- The upper surface of a survey aircraft's left wing; 100 a year.
- Datum: the trailing edge at the root. The panel is 1,204 mm long, and its chord inside the skin tapers from 352 to 216 mm.
- Inner face, height in per cent of chord: 2.25 at 1.25 per cent from the nose, 5.6 at 7, 7.9 at 15, 9.5 at 30, 9.3 at 42, 8.1 at 56, 5.8 at 70, then straight to the trailing edge.
- The lower skin meets it along the nose on the chord line, with 0.18 mm for glue. A strip behind laps the joint.
- The frame inside supports it along lines about 40 mm apart, with 37 mm or so clear between them.
- An aileron, 48.5 mm deep, fills the rear edge from 387 mm outward and must swing freely.
- At 4 g the spar's upper edge shortens by up to 0.23 per cent. The wing also stands in full sun.

The frame carries the bending, so this skin has to hold the aerofoil and stay smooth. I form it from polycarbonate sheet, 0.9 mm thick. It is tough and needs one simple mould, where a laminate would cost hours of handwork on every wing.

Forming asks for a shape that releases. Splitting the wing at the chord line gives an open half, and the rim at the nose leans 3 degrees. The router then trims the edges and leaves half of the 0.18 mm glue gap on this side.

A 37 mm strip of this sheet buckles at about 3.8 x (0.9 / 37)² = 0.225 per cent. The worst flight load reaches that, so a shallow ripple may show at 4 g. Heat alone can raise it too: polycarbonate grows by about 0.0065 per cent per kelvin and the frame hardly at all, so some 35 K above the temperature at gluing uses up the whole 0.225 per cent. A parked wing in full sun can get that warm, and may then ripple with no load. With 20 K of that left in flight, the ripple starts at about 1.7 g. So the skin as drawn does not stay smooth, and the sheet must be thicker. 4 g and 20 K together shorten it by 0.23 + 0.13 = 0.36 per cent; at 1.2 mm it buckles at 3.8 x (1.2 / 37)² = 0.40 per cent, which also covers the parked wing. That adds about 110 g to each wing. The extra 0.3 mm lies outside, so the upper faces of wing tip and aileron must rise with it, and the nose is sanded flush with the lower skin.

From 385 mm outward the skin stops 51.5 mm ahead of the trailing edge, which leaves 3 mm to the aileron. A 3 mm radius eases the inner corner.

CAD program (FreeCAD, mm):

```python
"""Left upper skin."""

import math

import FreeCAD as App
import Part
from FreeCAD import Vector

RIM_GAP = 0.18
DRAFT = 3
ROOT_CHORD = 352
TIP_CHORD = 216
WING_L = 1204
SKIN = 0.9
TOP_SLOPE = 11


def tan(angle):
    return math.tan(math.radians(angle))


UPPER = ((0, 0), (0.004, 0.012), (0.0125, 0.0225), (0.03, 0.036), (0.07, 0.056), (0.15, 0.079), (0.3, 0.095), (0.42, 0.093), (0.56, 0.081),
         (0.7, 0.3 * tan(TOP_SLOPE)))
AILERON_S = 385
AILERON_CHORD = 50
HINGE_GAP = 3
CUT_OUT, CUT_OUT_R = AILERON_CHORD + HINGE_GAP / 2, 3


def spline(points, run, first, last):
    """A smooth cubic through points at the parameters run, with the end derivatives first and last."""
    count = len(points)
    steps = [b - a for a, b in zip(run, run[1:])]
    slopes = [first] + [Vector() for _ in range(count - 2)] + [last]
    # Solve for equal curvature on both sides of each inner point
    for _ in range(60):
        for i in range(1, count - 1):
            h, k = steps[i - 1], steps[i]
            chords = (points[i] - points[i - 1]) * (3 * k / h) + (points[i + 1] - points[i]) * (3 * h / k)
            slopes[i] = (chords - slopes[i - 1] * k - slopes[i + 1] * h) * (1 / (2 * (h + k)))

    poles = [points[0]]
    for i, h in enumerate(steps):
        poles += [points[i] + slopes[i] * (h / 3), points[i + 1] - slopes[i + 1] * (h / 3)]
    poles.append(points[-1])

    curve = Part.BSplineCurve()
    curve.buildFromPolesMultsKnots(poles, [4] + [2] * (count - 2) + [4], run, False, 3)
    for i in range(2, count):
        curve.removeKnot(i, 1, 1e-6)
    return curve


def flank(s, wall):
    """The upper side of an aerofoil, wall outside its points, from the nose to the trailing edge at x = 0."""
    size = chord(s)
    base = [Vector((x - 1) * size, -s, z * size) for x, z in UPPER]
    nose = Vector(tan(DRAFT), 0, 1).normalize()
    tail = Vector(1, 0, -tan(TOP_SLOPE)).normalize()
    ways = [Vector(0, 0, 1)]
    for a, b, c in zip(base, base[1:], base[2:]):
        ways.append(((b - a).normalize() + (c - b).normalize()).normalize())
    ways.append(tail)
    moved = [p + Vector(-w.z, 0, w.x) * wall for p, w in zip(base, ways)]
    run = [0.0]
    for a, b in zip(UPPER, UPPER[1:]):
        run.append(run[-1] + math.dist(a, b))
    end = Vector(0, -s, wall / tail.x)
    return [spline(moved, run, nose * size, tail * size), Part.LineSegment(moved[-1], end)]


def chord(s):
    return ROOT_CHORD + (TIP_CHORD - ROOT_CHORD) * s / WING_L


def wing_skin():
    sections = []
    for s in (0, WING_L):
        inner, outer = (flank(s, wall) for wall in (0, SKIN))
        rims = (Part.LineSegment(inner[1].EndPoint, outer[1].EndPoint),
                Part.LineSegment(outer[0].StartPoint, inner[0].StartPoint))
        curves = [*inner, rims[0], *outer[::-1], rims[1]]
        sections.append(Part.Wire([c.toShape() for c in curves]))
    skin = Part.makeLoft(sections, True, True)

    # Leaves room for the glue where an upper and a lower half meet.
    rim_line = Part.makeBox(3 * WING_L, 3 * WING_L, RIM_GAP, Vector(-1.5 * WING_L, -1.5 * WING_L, -RIM_GAP / 2))
    skin = skin.cut(rim_line)

    aileron = Part.makeBox(CUT_OUT + 10, WING_L + 10 - AILERON_S, 80, Vector(-CUT_OUT, -WING_L - 10, -40))
    aileron = aileron.makeFillet(CUT_OUT_R, [e for e in aileron.Edges if e.BoundBox.ZLength > 79])
    return skin.cut(aileron)


result = wing_skin()
Part.show(result)
```
